A welding torch has to hang beside the robot's last axis. Make the arm that holds it there. Datum: the last axis and the mounting face on the robot's side, y toward the torch. On that face sits a 68 mm round spacer with a 25 mm spigot 3 mm long, four M6 screws on a 40 mm circle at 45 degrees, and a 6 mm dowel at y 20. On the opposite face, centred at y 108, goes a 72 mm shock sensor with a 25 mm spigot 2 mm long, the same M6 pattern, and a 4 mm dowel at x 10, y 134. A junction block at y 66 and an air valve at y 132 stand on the robot's side, each on M5 screws at x ±27; the valve covers some of the sensor's screws. About 4 kg hangs from the sensor. Spatter. 120 a year.

Torch position depends on this piece, so both faces are milled flat and parallel, with a 25 mm recess, 4 mm deep, and a dowel hole for each neighbour. Flat 6061 bar needs only two set-ups, one from each side.

The bar is 70 mm wide, about as wide as its neighbours, and 181 mm long, rounded at the robot's end. Its 30 mm thickness comes from the screws: heads sunk 14 mm leave 16 mm to clamp. The sensor's screws enter from the robot's side, and sinking them lets the air valve stand flat over them.

Bending hardly matters. A 40 N load sags it by 40 × 108³ / (3 × 70,000 × 157,500) = 0.002 mm. Four M5 threads, 12 mm deep, carry block and valve. The bar is tumbled to break its edges and left bare.

CAD program (CadQuery, mm):

```python
"""Torch bracket. The mounting face on the robot's side is z = 0, and z runs down from it, away from the robot. The shock sensor hangs under its far end, on z = 30; junction block and purge valve stand on z = 0."""

import math
import cadquery as cq

LEAD_IN = 0.5
PITCH = {3: 0.5, 4: 0.7, 5: 0.8, 6: 1, 8: 1.25, 10: 1.5, 12: 1.75, 16: 2, 20: 2.5}
CLEARANCE = {3: 3.4, 4: 4.5, 5: 5.5, 6: 6.6, 8: 9, 10: 11, 12: 13.5, 16: 18}
HEAD = {3: 5.5, 4: 7, 5: 8.5, 6: 10, 8: 13, 10: 16, 12: 18, 16: 24}                 # ISO 4762


def bolt_circle(d, count, first=0, centre=(0, 0)):
    turns = [math.radians(first + 360 * k / count) for k in range(count)]
    return [(centre[0] + d / 2 * math.cos(t), centre[1] + d / 2 * math.sin(t)) for t in turns]


FLANGE_RECESS = (25, 7)
FLANGE_SCREWS = bolt_circle(40, 4, 45)
FLANGE_DOWEL = (0, 20)
RECESS_DEPTH = 4
BRACKET_T, BRACKET_W, BRACKET_END, BRACKET_SINK = 30, 70, 146, 14
SENSOR_Y = 108
SENSOR_DOWEL = (10, 26)
JUNCTION_Y = 66
PURGE_VALVE_Y = 132
FITTING_FEET = [(x, y) for x in (-27, 27) for y in (JUNCTION_Y, PURGE_VALVE_Y)]


def tapped(body, points, size, depth):
    """Blind threads, drilled three pitches deeper."""
    core = round(size - PITCH[size] + 0.001, 1)
    return (
        body.pushPoints(points).circle(size / 2).cutBlind(depth)
        .pushPoints(points).circle(core / 2).cutBlind(depth + 3 * PITCH[size])
    )


def on_sensor(points):
    return [(x, y + SENSOR_Y) for x, y in points]


half = BRACKET_W / 2
mounting_face = cq.Workplane("XY")
sensor_face = cq.Workplane("XY", origin=(0, 0, BRACKET_T))

part = (
    cq.Workplane("XY", origin=(0, -half, 0))
    .box(BRACKET_W, BRACKET_END + half, BRACKET_T, centered=(True, False, False))
    .edges("|Z and <Y").fillet(half - 1)
    .edges("|Z and >Y").fillet(10)
)

# Flange on the robot's side
part = (
    part.copyWorkplane(mounting_face)
    .circle(FLANGE_RECESS[0] / 2).cutBlind(RECESS_DEPTH)
    .faces("<Z").edges(cq.selectors.NearestToPointSelector((0, 0, 0))).chamfer(LEAD_IN)
    .copyWorkplane(mounting_face)
    .pushPoints([FLANGE_DOWEL]).circle(6 / 2).cutBlind(7)
    .copyWorkplane(sensor_face)
    .pushPoints(FLANGE_SCREWS).cboreHole(CLEARANCE[6], HEAD[6] + 1, BRACKET_SINK)
)

# Shock sensor
part = (
    part.copyWorkplane(sensor_face)
    .pushPoints([(0, SENSOR_Y)]).circle(FLANGE_RECESS[0] / 2).cutBlind(-RECESS_DEPTH)
    .faces(">Z").edges(cq.selectors.NearestToPointSelector((0, SENSOR_Y, BRACKET_T))).chamfer(LEAD_IN)
    .copyWorkplane(sensor_face)
    .pushPoints(on_sensor([SENSOR_DOWEL])).circle(4 / 2).cutBlind(-7)
    .copyWorkplane(mounting_face)
    .pushPoints(on_sensor(FLANGE_SCREWS)).circle(CLEARANCE[6] / 2).cutBlind(BRACKET_T)
    .pushPoints(on_sensor(FLANGE_SCREWS)).circle((HEAD[6] + 1) / 2).cutBlind(BRACKET_SINK)
)

# Junction block and purge valve
result = tapped(part.copyWorkplane(mounting_face), FITTING_FEET, 5, 12)
```
